This cover closes the belt case of an electric cylinder and carries the rear mount. Datum: the lower pulley's axis and the case's rear face, with y up.

- The case is 95 x 235 mm with R9 corners and starts at y = −47.5. A seal cord lies in its face, 2.5 mm in from the edge. IP54.
- Case dowels of 5 mm stand out 5 mm at x = ±39, y = 0. M4 threads are at x = ±39, y = 75 and 179.
- The rear mount is 95 mm square, centred on the axis, and seats 15 mm behind the case. It has a recess 45 mm across and 3 mm deep.
- Four M10 screws on a 72 mm square pass through, each tightened to 20 kN. Thrust is 11.6 kN both ways.
- With the cover on, a 5 mm key must reach screws at x = ±36, y = 104 and 156, and a meter the belt at x = 27, about y = 65.
- 400 a year.

The cover is a lid over most of its height and part of the load path at the bottom, so it has two thicknesses. It is milled from 6061 plate and anodised. At 400 a year that needs no casting tool.

The upper part is 6 mm thick. Below y = 47.5 a 15 mm pad gives the mount its flat seat, with a 4 mm radius at the step. A spigot 44.9 mm across and 2.5 mm high centres the mount and stays short of its recess's floor. Four 11 mm holes pass the M10 screws, whose 80 kN clamp far exceeds the thrust.

The front face is flat and presses on the seal cord. Two blind 5 mm reamed holes, 6 mm deep, take the dowels. Four countersunk M4 screws hold the upper part, where the mount's screws do not reach.

For service there are four M12 x 1.5 ports in line with the inner screws, and one M20 x 1.5 port at x = 22, y = 65 that opens onto the belt. Threaded plugs close them.

The model, in FreeCAD:

```python
"""Belt cover."""

from math import cos, radians, sin
import FreeCAD as App
import Part
from FreeCAD import Vector

FORE = Vector(0, 0, -1)
AFT = Vector(0, 0, 1)
REAM_STOCK, REAM_RUNOUT = 0.2, 0.6


def square(half_x, half_y, z, y=0):
    return [Vector(i * half_x, y + j * half_y, z) for i, j in ((1, 1), (-1, 1), (-1, -1), (1, -1))]


def circle(d, count, z, first=0):
    turns = [radians(first + 360 * k / count) for k in range(count)]
    return [Vector(d / 2 * cos(a), d / 2 * sin(a), z) for a in turns]


def plain(spots, out, d, depth):
    return [Part.makeCylinder(d / 2, depth, spot, out * -1) for spot in spots]


def reamed(spots, out, d, depth):
    return plain(spots, out, d, depth) + plain(spots, out, d - REAM_STOCK, depth + REAM_RUNOUT)


def countersunk(spots, out, d, depth, sink):
    cones = [Part.makeCone(sink / 2, 0, sink / 2, spot, out * -1) for spot in spots]
    return plain(spots, out, d, depth) + cones


BODY, CORNER = 95, 9
HALF = BODY / 2
CENTRES = 130
TIE = 36  # ISO 15552 size 80: M10 on a 72 square
CASE_H = 235
CLAMP_AT = (36, 26)
WALL_X = 39
COVER_SCREWS_AT = [(s * WALL_X, y) for s in (1, -1) for y in (75, 179)]
COVER_T, COVER_PAD, COVER_BLEND = 6, 15, 4
CLEVIS_PILOT, CLEVIS_PILOT_L = 45, 3  # ISO 15552 size 80
COVER_SPIGOT, COVER_SPIGOT_L = CLEVIS_PILOT - 0.1, CLEVIS_PILOT_L - 0.5
COVER_TIES = plain(square(TIE, TIE, COVER_PAD), AFT, 11, COVER_PAD)
COVER_DOWELS = reamed(circle(2 * WALL_X, 2, 0), FORE, 5, 6)
COVER_KEY_PORTS = plain(square(*CLAMP_AT, COVER_T, CENTRES), AFT, 12, COVER_T)
COVER_BELT_PORT = plain([Vector(22, CENTRES / 2, COVER_T)], AFT, 20, COVER_T)
COVER_HOLES = countersunk([Vector(x, y, COVER_T) for x, y in COVER_SCREWS_AT], AFT, 4.5, COVER_T, 9)


def drill(shape, *sets):
    for holes in sets:
        for tool in holes:
            shape = shape.cut(tool)
    return shape


piece = Part.makeBox(BODY, CASE_H, COVER_PAD, Vector(-HALF, -HALF, 0))
piece = piece.makeFillet(CORNER, [e for e in piece.Edges if e.BoundBox.ZLength > COVER_PAD / 2])

step = Part.makeBox(2 * BODY, CASE_H, 2 * COVER_PAD, Vector(-BODY, HALF, COVER_T))
inner = Vector(0, HALF, COVER_T)
step = step.makeFillet(COVER_BLEND, [e for e in step.Edges if e.CenterOfMass.distanceToPoint(inner) < 0.01])
piece = piece.cut(step)

spigot = Part.makeCylinder(COVER_SPIGOT / 2, COVER_SPIGOT_L, Vector(0, 0, COVER_PAD))
piece = piece.fuse(spigot).removeSplitter()
top = COVER_PAD + COVER_SPIGOT_L
piece = piece.makeChamfer(0.3, [e for e in piece.Edges if e.BoundBox.ZMin > top - 0.01])

result = drill(piece, COVER_TIES, COVER_HOLES, COVER_DOWELS, COVER_KEY_PORTS, COVER_BELT_PORT)
Part.show(result)
```
